Behind the motor of a robot joint sit a brake and encoders, and this cap covers them; 300 a year. Distances run backward from the motor shell's rear landing face. The shell has a centring boss of 79.94 mm, 1.5 mm high, and three M3 threads on an 86 mm circle at 103°, 223° and 343°. The brake is 78 mm across and the encoders end at 29 mm. A slowly turning 17 mm tube ends at 35.5 mm and needs a 17 x 26 x 5 bearing there. A round 94 mm circuit board stands at 40 mm on three 10 mm long M3 standoffs, on the same circle at 0°, 120° and 240°. Its transistors give off heat toward the cap through soft pads 4 mm thick. A choke 4.5 mm high sits 39.5 mm from the axis at 210°. Leads pass at the rim at 60°, 180° and 300°.

The cap is a cover, a bearing seat and a heat path from the transistors to the motor shell. Aluminium 6061 does all three. It is turned, so the 80 mm bore that centres it on the boss and the 26 mm bearing seat run true to each other.

It is 93 mm across and 36 mm long, with a wall and a floor of 6.5 mm. The cavity is 29.5 mm deep, 0.5 mm beyond the encoders. A 1.5 mm lip with a 23 mm bore stops the bearing.

The back is 4 mm from the board, which suits the pads. The standoffs are 10 mm long, so they stand in 6 mm deep pockets. Three more such pockets sink the heads of the long screws that hold the cap. The choke is taller than the gap; a milled relief 1.5 mm deep leaves it 1 mm. Three notches, 12 mm wide, cut through the wall for the leads.

CAD program (FreeCAD, mm):

```python
"""Large end cap. The motor shell's landing face lies at z = -81, and backward is -z: the cap's back is at z = -117. Angles run anticlockwise as seen from the motor."""

import math
import FreeCAD as App
import Part
from FreeCAD import Vector

PITCH = {2.5: 0.45, 3: 0.5, 4: 0.7, 5: 0.8, 6: 1, 8: 1.25, 10: 1.5}
CLEAR = {2.5: 2.9, 3: 3.4, 4: 4.5, 5: 5.5, 6: 6.6, 8: 9, 10: 11}
HEAD = {2.5: 4.5, 3: 5.5, 4: 7, 5: 8.5, 6: 10, 8: 13, 10: 16}
BEARINGS = {6805: (25, 37, 7), 6803: (17, 26, 5), 6801: (12, 21, 5)}  # bore, outside, width
MOTOR_ANGLE = 60
CAP_ANGLE = 103
CAP_NOTCH = 12
RING_T, READER_T, READER_GAP = 3, 1.5, 0.5
CAP_PILOT = 1.5
CAP_T = 6.5
POST_L = 10
PAD_GAP = 4
CHOKE_SHARE, CHOKE_ANGLE, CHOKE_RELIEF = 0.84, 210, 1.5  # the board's 12 V choke, a Bourns SRN6045TA, is taller than that gap and dips into the end cap

# A drive's z runs toward its output from the underside of the reducer's flange.
depth, stack, coil = 32, 20, 6
wall, tube_bearing, brake_h, small, cap_bore = 11, 6803, 18, 3, 80
board, board_pcd = 94, 86

journal, cap_seat, cap_seat_w = BEARINGS[tube_bearing]
input_z = -depth - 8
stack_top = input_z - 3
stack_end = stack_top - stack
wall_z = stack_end - coil - 2.5
back_z = wall_z - wall
land_z = back_z + CAP_PILOT
brake_z = back_z - brake_h
reader_z = brake_z - 1 - RING_T - READER_GAP
ring_z = reader_z - READER_T - READER_GAP
cap_floor = ring_z - RING_T - 0.5
cap_z = cap_floor - CAP_T
board_z = cap_z - PAD_GAP
pocket = HEAD[small] + 3

Z = Vector(0, 0, 1)


def polar(r, angle, z=0):
    return Vector(r * math.cos(math.radians(angle)), r * math.sin(math.radians(angle)), z)


def ring(pcd, count, z=0, start=0):
    return [polar(pcd / 2, start + 360 * k / count, z) for k in range(count)]


def lathed(profile):
    """A body of revolution from corners (diameter, z) or (diameter, z, chamfer)."""
    spots, points = [Vector(p[0] / 2, 0, p[1]) for p in profile], []
    for k, (p, spot) in enumerate(zip(profile, spots)):
        if len(p) > 2:
            for j in (k - 1, k + 1):
                way = spots[j % len(spots)] - spot
                way.normalize()
                points.append(spot + way * p[2])
        else:
            points.append(spot)
    face = Part.Face(Part.makePolygon(points + [points[0]]))
    return face.revolve(Vector(0, 0, 0), Z, 360)


def holes(body, points, d, depth):
    return body.cut([Part.makeCylinder(d / 2, depth, p, Z) for p in points])


def thread_hole(point, d, depth):
    """A blind thread, with the tap drill's run-out below it."""
    core, floor = d - PITCH[d], depth + 2 * PITCH[d]
    return lathed([(0, 0), (d, 0), (d, depth), (core, depth), (core, floor), (0, floor + 0.3 * core)]).translated(point)


def tapped(body, points, d, depth):
    return body.cut([thread_hole(p, d, depth) for p in points])


def notch(point, height):
    """A round-ended slot from the point out through the rim."""
    r, end = CAP_NOTCH / 2, CAP_NOTCH
    a, b, c, d = Vector(0, r, 0), Vector(0, -r, 0), Vector(end, -r, 0), Vector(end, r, 0)
    wire = Part.Wire([
        Part.Arc(a, Vector(-r, 0, 0), b).toShape(),
        Part.makeLine(b, c),
        Part.makeLine(c, d),
        Part.makeLine(d, a),
    ])
    slot = Part.Face(wire).extrude(Z * height)
    slot.Placement = App.Placement(point, App.Rotation(Z, math.degrees(math.atan2(point.y, point.x))))
    return slot


def cap_notches():
    return ring(cap_bore + 8, 3, cap_z, MOTOR_ANGLE)


def choke_relief():
    return polar(CHOKE_SHARE * board / 2, CHOKE_ANGLE, cap_z)


rim, seat, floor = board - 1, cap_seat + 0.025, cap_floor - cap_seat_w
cap = lathed([(rim, land_z, 0.3), (rim, cap_z, 0.5), (cap_seat - 3, cap_z, 0.3), (cap_seat - 3, floor), (seat, floor), (seat, cap_floor, 0.4), (cap_bore, cap_floor), (cap_bore, land_z, 0.3)])
cap = holes(cap, ring(board_pcd, 3, cap_z) + ring(board_pcd, 3, cap_z, CAP_ANGLE), pocket, POST_L - PAD_GAP)
cap = holes(cap, ring(board_pcd, 3, cap_z, CAP_ANGLE), CLEAR[small], land_z - cap_z)
cap = tapped(cap, ring(board_pcd, 3, board_z + POST_L), small, 2 * small + 1)
cap = cap.cut([notch(p, land_z - cap_z) for p in cap_notches()])
cap = cap.cut(notch(choke_relief(), CHOKE_RELIEF))

result = cap.removeSplitter()
Part.show(result)
```
